Three slot sensors tell a machine's control where its tray slide stands, and they need a mount on which each can be shifted 2 mm either way when the slide is set up. Taking lengths from the motor's mounting face, the sensors are centred at 103, 320 and 352 mm; each is 26 mm long with a foot 3 mm thick and two M3 x 6 screws 19 mm apart, on a face 33 mm from the ball screw's axis and a line 5 mm above the slide's base. The base has M3 threads at 130, 210 and 290 mm, 30 mm from the axis, the moving saddle's side passes 25 mm from the axis, and at 40 pieces a year there is no money for dies.

Sensors that must shift along a line call for a T-slot. A die for a special profile would not pay at 0.28 x 40 = 11 m a year, so I mill the strip from 6061-T6 and anodise it.

- **Slot:** 6.4 mm wide inside, behind a 3.4 mm mouth. An M3 square nut is 5.5 mm across and 7.8 mm over its corners, so it slides but cannot turn. The slot is 3.7 mm deep; the sensor's screw reaches 3 mm.
- **Section:** 6 mm thick, which leaves 2.3 mm of metal behind the slot and 2 mm of air to the passing saddle. It is 10 mm high, so the slot's middle lies on the sensors' line.
- **Length:** 280 mm, from 88 to 368 mm, covers the outer sensors with their 2 mm of setting.

Three 3.4 mm holes run down through the strip. Their screws cross the slot, but between the sensors, and the nuts enter from the open ends.

CAD program (CadQuery, mm):

```python
"""Tray sensor strip.

x counts from the motor's mounting face; y = 0 is the face that the sensors sit on,
33 mm from the ball screw's axis, and z = 0 is their line, 5 mm above the slide's base.
"""

import cadquery as cq

CLEAR = {3: 3.4}
STRIP_T = 6
STRIP_W = 10
TEE_LIP = 1.2
TEE_W = 6.4
TEE_DEPTH = 3.7
TRAY_STRIP = (88, 368)
TRAY_STRIP_SCREWS = (130, 210, 290)


def sensor_strip(ends):
    """The sensors are set along its T-slot."""
    start, end = ends
    return (
        cq.Workplane("YZ", origin=(start, 0, 0))
        .polyline(
            [
                (-STRIP_T, -STRIP_W / 2),
                (0, -STRIP_W / 2),
                (0, -CLEAR[3] / 2),
                (-TEE_LIP, -CLEAR[3] / 2),
                (-TEE_LIP, -TEE_W / 2),
                (-TEE_DEPTH, -TEE_W / 2),
                (-TEE_DEPTH, TEE_W / 2),
                (-TEE_LIP, TEE_W / 2),
                (-TEE_LIP, CLEAR[3] / 2),
                (0, CLEAR[3] / 2),
                (0, STRIP_W / 2),
                (-STRIP_T, STRIP_W / 2),
            ]
        )
        .close()
        .extrude(end - start)
    )


strip = (
    sensor_strip(TRAY_STRIP)
    .copyWorkplane(cq.Workplane("XY", origin=(0, 0, STRIP_W / 2)))
    .pushPoints([(x, -STRIP_T / 2) for x in TRAY_STRIP_SCREWS])
    .hole(CLEAR[3], STRIP_W)
)

result = strip
```
